The cast base of a floor-mounted robot is hollow and open underneath; cables loop inside it. Before the robot is set down, the hole has to be closed against dirt and against cables dropping out.

- The base has a round recess in its underside, 256 mm across and 7 mm deep, measured from the mounting face.
- The opening in the recess's floor is about 228 mm across.
- Six M4 threads, 8 mm deep, lie on a 242 mm circle, the first at 30° from the base's long axis.
- Nothing, screw heads included, may reach the mounting face, which rests on a flat steel plate.
- The part carries no load but its own weight.
- The underside may get damp.
- One per robot, 1,000 robots a year.

Depth decides this part. The recess is 7 mm deep and an M4 socket head is 4 mm high. A 2 mm plate leaves the heads 1 mm short of the mounting face; at 3 mm they would be flush with it, and a burr or a chip would lift the robot off its foot.

With no load to carry, 2 mm of S235 is ample. It is a plain disc, so it is laser-cut, then painted because the underside gets damp.

The disc is 254 mm across: 1 mm of play all round in the recess, and 13 mm of overlap on the rim of the opening. The six holes are 4.5 mm, which takes up the scatter between a cut plate and drilled iron. M4 × 8 screws pass the plate and have 6 mm of thread.

The model, in build123d:

```python
"""Floor plate."""

import math
from build123d import *

CLEAR = {3: 3.4, 4: 4.5, 5: 5.5, 6: 6.6, 8: 9, 10: 11}
JUNCTION_SHEET = 2
FLOOR_D = 254
FLOOR_CIRCLE = 242


def ring(circle, count, start=0.0):
    return tuple(polar(circle / 2, start + 360 * k / count) for k in range(count))


def polar(radius, angle):
    return radius * math.cos(math.radians(angle)), radius * math.sin(math.radians(angle))


with BuildPart() as plate:
    with BuildSketch():
        Circle(FLOOR_D / 2)
        with Locations(*ring(FLOOR_CIRCLE, 6, 30)):
            Circle(CLEAR[4] / 2, mode=Mode.SUBTRACT)
    extrude(amount=JUNCTION_SHEET)

result = plate.part
```
